- Closes the open side of a link pivot on a palletizing robot. It keeps dust out and holds the bearing's outer ring in place.
- Datum: the face of the link's eye, at least Ø104 across.
- The eye's bore is Ø68. The outer ring's face lies 5.5 below the datum.
- In the middle stand a lock nut of Ø58, up to 4 above the datum, and the Ø40 end of the pin, up to 7 above. Both turn against the cap and must not touch it.
- Six M5 threads on Ø86, 14 deep.
- Pallets and boxes knock against it, so screw heads shouldn't stand out.
- Six per robot, 900 a year.

At 900 a year a turned piece is still right: a sawn C45 blank, turning and six drilled holes, with no tool to pay for. Steel takes the knocks.

The spigot is Ø67.9 and 5.5 long, so it centres in the bore and just reaches the outer ring. The flange is Ø100 and 10 thick.

A Ø62 hollow, 13.5 deep, clears the nut by 2 all round and the pin's end by 1. It leaves a 2 mm skin over the middle and nearly 3 mm of wall in the spigot.

The six holes are 5.5 with 9.5 counterbores, 6 deep, so an M5 cap head sits 1 below the surface. The 4 mm left under the head lets an M5x16 engage 12 mm of thread.

The model, in build123d:

```python
"""Eye cap."""

from math import cos, radians, sin
from typing import NamedTuple
from build123d import *

class Holes(NamedTuple):
    """A pattern of holes under a face. sink: a counterbore's (diameter, depth); pitch: of a fine thread."""
    at: Location
    points: list
    d: float
    depth: float
    tapped: bool = False
    sink: tuple = None
    pitch: float = 0


class Turned(NamedTuple):
    """A turned piece: (diameter, length) of each step outside and inside, upward from z."""
    z: float
    outside: list
    inside: list = ()
    chamfer: float = 0.8


def polar(radius, angle):
    return Vector(radius * cos(radians(angle)), radius * sin(radians(angle)))


def circle(diameter, count, first=0):
    return [polar(diameter / 2, first + 360 * k / count) for k in range(count)]


def up(z, point=(0, 0)):
    """A face at height z that looks up."""
    return Pos(Vector(point)) * Pos(0, 0, z)


EYE_BEARING = (40, 68, 38)
RING_STEP = 0.5
CAP_CIRCLE = circle(86, 6)
CAP_SPIGOT = 5
UNDER_HEAD = 4
EYE_CAP = Turned(-CAP_SPIGOT - RING_STEP, [(EYE_BEARING[1] - 0.1, CAP_SPIGOT + RING_STEP), (100, 10)], [(62, 13 + RING_STEP), (0, 2)], 0.5)
EYE_CAP_HOLES = Holes(up(10), CAP_CIRCLE, 5.5, 10, sink=(9.5, 10 - UNDER_HEAD))


def contour(piece):
    """The (radius, z) corners of a turned piece's outside and inside, both upward, with the chamfers of their edges."""
    sides = []
    for steps, way in ((piece.outside, 1), (piece.inside or [(0, sum(length for _, length in piece.outside))], -1)):
        points, z = [], piece.z
        for k, (d, length) in enumerate(steps):
            low, high = (piece.chamfer if d and (i in (-1, len(steps)) or way * (d - steps[i][0]) > 2 * piece.chamfer and not is_groove(steps, i, way)) else 0 for i in (k - 1, k + 1))
            points += [(d / 2 - way * low, z)] * bool(low) + [(d / 2, z + low), (d / 2, z + length - high)] + [(d / 2 - way * high, z + length)] * bool(high)
            z += length
        sides.append(points)
    return sides


def is_groove(steps, k, way=1):
    return way > 0 and 0 < k < len(steps) - 1 and steps[k - 1][0] > steps[k][0] < steps[k + 1][0]


def half_section(points):
    return Face(Wire.make_polygon([(r, 0, z) for r, z in points]))


def section_of(piece):
    outside, inside = contour(piece)
    return half_section(outside + inside[::-1])


def spots(holes, lift=0):
    return [holes.at * up(lift, point) for point in holes.points]


def drill(*patterns):
    for holes in patterns:
        with Locations(*spots(holes)):
            for d, depth in [(holes.d, holes.depth)] + [holes.sink] * bool(holes.sink):
                Cylinder(d / 2, depth, align=HANGING, mode=Mode.SUBTRACT)


HANGING = (Align.CENTER, Align.CENTER, Align.MAX)


def turned(piece, *patterns):
    with BuildPart() as part:
        revolve(section_of(piece))
        drill(*patterns)
    return part.part


result = turned(EYE_CAP, EYE_CAP_HOLES)
```
